- Holds a toothed-belt pulley on a motor shaft and, on two of the three motors, keeps the belt from running off the open end.
- Datum: the pulley's outer end face.
- Pulley bore 14 mm. The shaft ends 2.2 mm below the face and has an M5 thread, 10 mm deep. A key carries the torque.
- Two pulleys measure 33.8 mm over the teeth and 37.4 mm over the back of the belt. The third measures 45 mm over the teeth; its belt is guided by the other pulley, so there the piece only clamps.
- A cover leaves 3 mm above the face, fastener included.
- Up to 6,500 rpm.
- One piece for all three; 600 a year.

With 3 mm of height there is no room for a raised screw head, so the M5 is countersunk. Its cone is 2.85 mm deep, more than a thin disc can hold. I let it run down into a spigot on the back, and the disc itself stays 1.5 mm thick.

The spigot is 13.9 mm across, which centres the disc in the pulley's bore. At 1.8 mm long it stops 0.4 mm short of the shaft, so the screw pulls on the pulley and doesn't bottom on the shaft.

The disc is 38 mm across and stands 0.3 mm above the belt's back on the two small pulleys. On the large one it covers only the hub, which is all that is asked there.

It is turned from 7075 bar and tumbled, since the belt may rub on its edge.

The part in build123d (millimetres):

```python
"""Large rim."""

from collections import namedtuple
from build123d import *

def lathe(profile):
    """A profile of (diameter, z) revolved about z."""
    return Solid.revolve(Face(Wire.make_polygon([(d / 2, 0, z) for d, z in profile])), 360, Axis.Z)


def rod(d, z0, z1):
    return Pos(0, 0, min(z0, z1)) * Solid.make_cylinder(d / 2, abs(z1 - z0))


def tablet(width, height, radius, centre=(0, 0)):
    face = Face.make_rect(width, height)
    return Pos(*centre) * face.fillet_2d(radius, face.vertices())


PITCH = {2: 0.4, 2.5: 0.45, 3: 0.5, 4: 0.7, 5: 0.8, 6: 1}
CLEAR = {2: 2.4, 2.5: 2.9, 3: 3.4, 4: 4.5, 5: 5.5, 6: 6.6}
LEAD_IN = 0.4


def core_d(cut):
    """The drill that goes before a tap or a reamer."""
    return round(cut.size - 0.2, 1) if cut.kind == "ream" else round(cut.size - (PITCH[cut.size] if cut.kind == "tap" else 0), 2)


def drilled(cut):
    """How deep a blind tapped or reamed hole is drilled."""
    return cut.depth + (0 if cut.through else 3 * PITCH[cut.size] if cut.kind == "tap" else 1.5)


def cutter(cut):
    kind, at, size, depth, through = cut
    if kind in ("pocket", "face"):
        return at * Solid.extrude(tablet(*size), (0, 0, -depth))
    if kind == "round" and isinstance(size, tuple):
        return at * lathe([(size[1], 0), (size[0], 0), (size[0], -depth), (size[1], -depth)])
    if kind == "seat":
        return at * lathe([(0, 0), (size + 2 * LEAD_IN, 0), (size, -LEAD_IN), (size, -depth), (0, -depth)])
    if kind in ("tap", "ream") and not through:
        core = core_d(cut)
        return at * lathe([(0, 0), (size, 0), (size, -depth), (core, -depth), (core, -drilled(cut)), (0, -drilled(cut))])
    return at * rod(size, 0, -depth)


def machined(blank, features, rooms=()):
    with BuildPart() as piece:
        add(blank)
        for room in rooms:
            add(room, mode=Mode.SUBTRACT)
        for kind in ("face", "pocket", "round", "seat", "spot", "drill", "ream", "tap"):
            if tools := [cutter(cut) for cut in features if cut.kind == kind]:
                add(tools, mode=Mode.SUBTRACT)
    return piece.part


Round = namedtuple("Round", "outside inside features", defaults=((), ()))  # a turned piece: profiles of (diameter, z), both with z rising


def steps(start, *rest):
    """A stepped profile: from z = start, each (diameter, z) runs on to that z."""
    points = []
    for d, z in rest:
        points += [(d, points[-1][1] if points else start), (d, z)]
    return points


def section(piece):
    """The half section of a turned piece as (radius, z), with its outer corners broken, but for those of a drilled hole."""
    inside = list(piece.inside) or [(0, piece.outside[0][1]), (0, piece.outside[-1][1])]
    loop, points = [Vector(d / 2, z) for d, z in [*piece.outside, *inside[::-1]]], []
    for k, (before, here, after) in enumerate(zip(loop[-1:] + loop, loop, loop[1:] + loop[:1])):
        a, b = before - here, after - here
        size = min(LEAD_IN, a.length / 3, b.length / 3)
        if here.X > (0 if k < len(piece.outside) else 4) and b.cross(a).Z > 0.99 * a.length * b.length and size > 0.15:
            points += [here + v.normalized() * round(size, 1) for v in (a, b)]
        else:
            points.append(here)
    return [(round(p.X, 3), round(p.Y, 3)) for p in points]


Belt = namedtuple("Belt", "pitch width back sunk tooth groove groove_depth lip face bore key key_l screw nose plate plate_screw")  # with the sizes of its pulleys and motor plates
HTD5 = Belt(5, 9, 1.2, 0.57, ((0.6, 1.98), (1.3, 1.3), (1.4, 0)), 3.1, 2.2, 0.4, 11, 14, 5, 8, 5, 0, 5, 4)  # HTD 5M; the rounded lips of a groove clear the roots of the belt's teeth
HTD3 = Belt(3, 6, 0.8, 0.38, ((0.4, 1.1), (0.85, 0.62), (0.93, 0)), 2, 1.25, 0, 7.5, 8, 2, 5, 3, 1, 4, 3)
HEAD = {"ISO4762": {2: (3.8, 2, 1.5), 2.5: (4.5, 2.5, 2), 3: (5.5, 3, 2.5), 4: (7, 4, 3), 5: (8.5, 5, 4), 6: (10, 6, 5)},
        "ISO7380": {3: (5.7, 1.65, 2), 4: (7.6, 2.2, 2.5)}, "ISO10642": {3: (6.72, 1.86, 2), 5: (11.2, 3.1, 3)}}
CAP, BUTTON, SUNK = HEAD
RIMS = {"Wide rim": (HTD5, 54, 1.5), "Large rim": (HTD5, 38, 1.5), "Small rim": (HTD3, 25, 1)}  # belt, diameter, thickness


def rim_shape(name):
    """The disc that clamps a pulley to its shaft and keeps the belt on; z = 0 is the pulley's end."""
    belt, d, thick = RIMS[name]
    return Round(steps(-1.8, (belt.bore - 0.1, 0), (d, thick)),
                 [(CLEAR[belt.screw], -1.8), (CLEAR[belt.screw], thick - (HEAD[SUNK][belt.screw][0] - CLEAR[belt.screw]) / 2), (HEAD[SUNK][belt.screw][0], thick)])


piece = rim_shape("Large rim")

with BuildPart() as blank:
    with BuildSketch(Plane.XZ):
        Polygon(*section(piece), align=None)
    revolve(axis=Axis.Z)

result = machined(blank.part, piece.features)
```
